The foot of a sliding rod must be guided in an anodised aluminium tube of 37 mm bore, along which a 5 mm wide slot runs. The guide sits on a seat of 32.94 mm diameter in a gap 14 mm long, between a steel flange of 35 mm and a brittle ring magnet of 36 mm that must neither touch the tube nor be squeezed when the flange is screwed up. It slides at up to 50 mm/s with only slight side load, may warm by 30 K, and is needed 180 times a year.

Metal on an anodised bore would score it, so the guide is plastic. Acetal slides well with little grease and turns cleanly from rod, which suits 180 a year better than a mould.

The outside is 36.8 mm, 0.2 mm under the bore. Acetal grows more than aluminium: 36.8 × 0.000087 × 30 = 0.1 mm over 30 K, so half of the play is left when warm. The magnet, 0.5 mm from the bore all round when centred, never reaches it.

In the 14 mm gap the ring is 13.7 mm long. The 0.3 mm of end play means that the flange's screws clamp the metal seat inside it and never the ring or the magnet. Being closed all round, the ring bridges the slot.

The 33 mm bore slips over the seat, which leaves a wall of 1.9 mm. All edges have 0.3 mm chamfers, so that they don't scrape.

The part in FreeCAD (millimetres):

```python
"""Wear ring."""

import math

import FreeCAD as App
import Part
from FreeCAD import Vector

EDGE = 0.3
TUBE_BORE = 37
RING_SEAT_D = 33
WEAR_RING_ROOM = 14
WEAR_RING_PLAY = 0.2  # acetal grows by 0.1 more than the tube in 30 K
WEAR_RING_END_PLAY = 0.3  # the flange's screws clamp the metal seat alone, never the ring or the magnet
WEAR_RING_L = WEAR_RING_ROOM - WEAR_RING_END_PLAY


def contour(section):
    """The corners (r, z) of a half section that is given as (diameter, z) or (diameter, z, chamfer)."""
    points = [(c[0] / 2, c[1]) for c in section]
    result = []
    for k, corner in enumerate(section):
        here = points[k]
        if len(corner) == 2:
            result.append(here)
            continue
        for other in (points[k - 1], points[(k + 1) % len(points)]):
            share = corner[2] / math.dist(here, other)
            result.append(tuple(a + (b - a) * share for a, b in zip(here, other)))
    return result


def half_section(section):
    """The face that is revolved about z."""
    points = [Vector(r, 0, z) for r, z in contour(section)]
    return Part.Face(Part.makePolygon(points + points[:1]))


def ring_section(bore, outside, height, edge=EDGE, z=0):
    return [(bore, z, edge), (outside, z, edge), (outside, z + height, edge), (bore, z + height, edge)]


WEAR_RING = ring_section(RING_SEAT_D, TUBE_BORE - WEAR_RING_PLAY, WEAR_RING_L)

ring = half_section(WEAR_RING).revolve(Vector(0, 0, 0), Vector(0, 0, 1), 360)

result = ring
Part.show(result)
```
